Please design the wheel that drives a window robot's track. It moves ten links a turn at 85 rpm, in either direction, at 0.45 N m in normal running and 3 N m at a stall. It works damp and without grease.

The links have 8 mm pitch. Each hinge is a barrel of 1.9 mm radius, and between the link's side bars is a pocket 6.8 mm wide, centred on the track. Outside it, lug heels reach 2.9 mm inward of the pin line.

With the track's middle as zero, the shaft has a square from -9.0 to 9.3 mm, 4.5 mm across flats, its corners on a 5.95 mm round. Inboard, the shaft is round again. A bearing face stands at 9.6 mm. The shaft is pushed through from one end. Yearly need: 100,000.

Ten links of 8 mm set the pitch radius at 4/sin 18° = 12.94 mm. The barrels lie in round seats of 1.95 mm radius, and the tooth flanks are arcs about the neighbouring pins, so a link swings in without scraping. Teeth 6.2 mm wide leave 0.3 mm to each side bar, and their tips narrow to find the pocket. A stall pulls 232 N; even on one tooth that is only about 10 MPa of shear.

Acetal suits dry running and moulding. The tool parts in the middle of the teeth, with draft both ways. Drum, web and hub have walls of 1.35 to about 3 mm, thinnest at the drum's ends, where draft has taken 0.25 mm from its 1.6. The drum's 9.2 mm radius clears the lug heels by 0.2 mm.

The hub is 18.6 mm long because the square is what limits plastic here. Its 16 mm of parallel bore sees a peak of 37 MPa at stall, against about 65 at yield. Coned mouths lead the shaft in, and the ends of its flats stop the wheel there.

CAD program (FreeCAD, mm):

```python
"""Sprocket."""

import math

import FreeCAD as App
import Part
from FreeCAD import Vector

DRAFT = 1
MOULDED_PLAY = 0.2
PITCH = 8
SPROCKET_TEETH = 10
TOOTH_ANGLE = 360 / SPROCKET_TEETH
PITCH_R = PITCH / 2 / math.sin(math.radians(TOOTH_ANGLE / 2))
LINK_W = 16
LUG_W = 2.3
BARREL_R = 1.9
BARREL_W = LINK_W - 2 * LUG_W - 2 * MOULDED_PLAY
BAR_W = 2.1
POCKET_W = BARREL_W - 2 * BAR_W
TOOTH_W, TOOTH_TIP_R, SEAT_R = POCKET_W - 0.6, 14, BARREL_R + 0.05
TOOTH_TAPER, TOOTH_TAPER_H = 0.7, 2
BORE_PLAY = 0.05
BORE_LAND = 16
BORE_MOUTH = 1.2
DRUM_R, RIM_T, WEB_T = 9.2, 1.6, 2
SPROCKET_DRUM, SPROCKET_HUB_D, SPROCKET_HUB_W = (-9.5, 9.5), 10.4, 18.6
SHAFT_D = 6
SHAFT_FLATS = 4.5

ORIGIN = Vector(0, 0, 0)
X_AXIS = Vector(1, 0, 0)
Z_AXIS = Vector(0, 0, 1)


def polar(r, angle):
    return r * math.cos(math.radians(angle)), r * math.sin(math.radians(angle))


def turned(points):
    """Half section (radius, height), revolved about z."""
    corners = [Vector(r, 0, z) for r, z in points]
    half = Part.Face(Part.makePolygon(corners + corners[:1]))
    return half.revolve(ORIGIN, Z_AXIS, 360)


def drafted_round(radius, height, angle):
    """Round with draft: it narrows by a positive angle, and widens by a negative one."""
    return Part.makeCone(radius, radius - height * math.tan(math.radians(angle)), height)


def drive_square(play):
    """Bore for the output shaft's square, whose corners are the shaft's round."""
    flats = SHAFT_FLATS + play
    bore = Part.makeCylinder(SHAFT_D / 2 + play, BORE_LAND, Vector(0, 0, -BORE_LAND / 2))
    return bore.common(Part.makeBox(flats, flats, BORE_LAND, Vector(-flats / 2, -flats / 2, -BORE_LAND / 2)))


def drive_mouth(play):
    """Upper end of the bore, widening from the square."""
    height = (SPROCKET_HUB_W - BORE_LAND) / 2
    a = (SHAFT_FLATS + play) / 2
    b = a + height * math.tan(math.radians(DRAFT))
    square = Part.makeWedge(-a, 0, -a, -b, -b, a, height, a, b, b).rotated(ORIGIN, X_AXIS, 90)
    mouth = drafted_round(SHAFT_D / 2 + play, height, -DRAFT).common(square)
    return mouth.translated(Vector(0, 0, BORE_LAND / 2))


def sprocket_teeth():
    """Upper half of the teeth. Round seats for the barrels, one on +x. Each tooth's flanks are arcs about the neighbouring pins."""
    flank_r, half, height = PITCH - SEAT_R, TOOTH_ANGLE / 2, TOOTH_W / 2
    angles = [k * TOOTH_ANGLE for k in range(SPROCKET_TEETH)]

    # Polygon through the pins, with a seat at each corner
    pins = [Vector(*polar(PITCH_R, angle), 0) for angle in angles]
    body = Part.Face(Part.makePolygon(pins + pins[:1])).extrude(Vector(0, 0, height))
    seat = drafted_round(SEAT_R, height, -DRAFT / 2).translated(Vector(PITCH_R, 0, 0))
    for angle in angles:
        body = body.cut(seat.rotated(ORIGIN, Z_AXIS, angle))

    # One tooth, standing on the polygon's side
    side_x = PITCH_R * math.cos(math.radians(half))
    flank = drafted_round(flank_r, height, DRAFT / 2)
    tooth = flank.translated(Vector(side_x, PITCH / 2, 0)).common(flank.translated(Vector(side_x, -PITCH / 2, 0)))
    tooth = tooth.common(Part.makeBox(PITCH, PITCH, height, Vector(side_x, -PITCH / 2, 0)))

    teeth = body.multiFuse([tooth.rotated(ORIGIN, Z_AXIS, angle + half) for angle in angles])
    return teeth.common(drafted_round(TOOTH_TIP_R, height, DRAFT / 2)).removeSplitter()


def toothed_wheel(drum, hub_d, hub_w):
    """Teeth, drum, web and hub, drafted both ways from the middle. The teeth guide the track between its side bars, and narrow at their tips to find them."""
    flank, foot = TOOTH_W / 2, TOOTH_TIP_R - TOOTH_TAPER_H
    teeth = sprocket_teeth().cut(turned([
        (foot, flank),
        (TOOTH_TIP_R + TOOTH_TAPER_H, flank - 2 * TOOTH_TAPER),
        (TOOTH_TIP_R + TOOTH_TAPER_H, flank),
    ]))
    teeth = teeth.cut(Part.makeCylinder(DRUM_R - 1, TOOTH_W / 2))
    wheel = teeth.fuse(teeth.mirror(ORIGIN, Z_AXIS)).removeSplitter()
    halves = []
    for side, end in zip((-1, 1), drum):
        lean = abs(end) * math.tan(math.radians(0.75 * DRAFT))
        halves.append([
            (DRUM_R - lean, end),
            (DRUM_R - RIM_T + lean, end),
            (DRUM_R - RIM_T, side * WEB_T / 2),
            (hub_d / 2, side * WEB_T / 2),
            (hub_d / 2 - lean, side * hub_w / 2),
            (0, side * hub_w / 2),
        ])
    return wheel.fuse(turned([(DRUM_R, 0), *halves[1], *reversed(halves[0])])).removeSplitter()


sprocket = toothed_wheel(SPROCKET_DRUM, SPROCKET_HUB_D, SPROCKET_HUB_W)
# The square bore is parallel but for its two mouths
sprocket = sprocket.cut(drive_square(BORE_PLAY))
mouth = drive_mouth(BORE_PLAY)
lead_in = Part.makeCone(
    SHAFT_D / 2 + 0.4 - BORE_MOUTH, SHAFT_D / 2 + 0.4, BORE_MOUTH, Vector(0, 0, SPROCKET_HUB_W / 2 - BORE_MOUTH)
)
for tool in (mouth, lead_in):
    for turn in (0, 180):
        sprocket = sprocket.cut(tool.rotated(ORIGIN, X_AXIS, turn))

result = sprocket.removeSplitter()
Part.show(result)
```
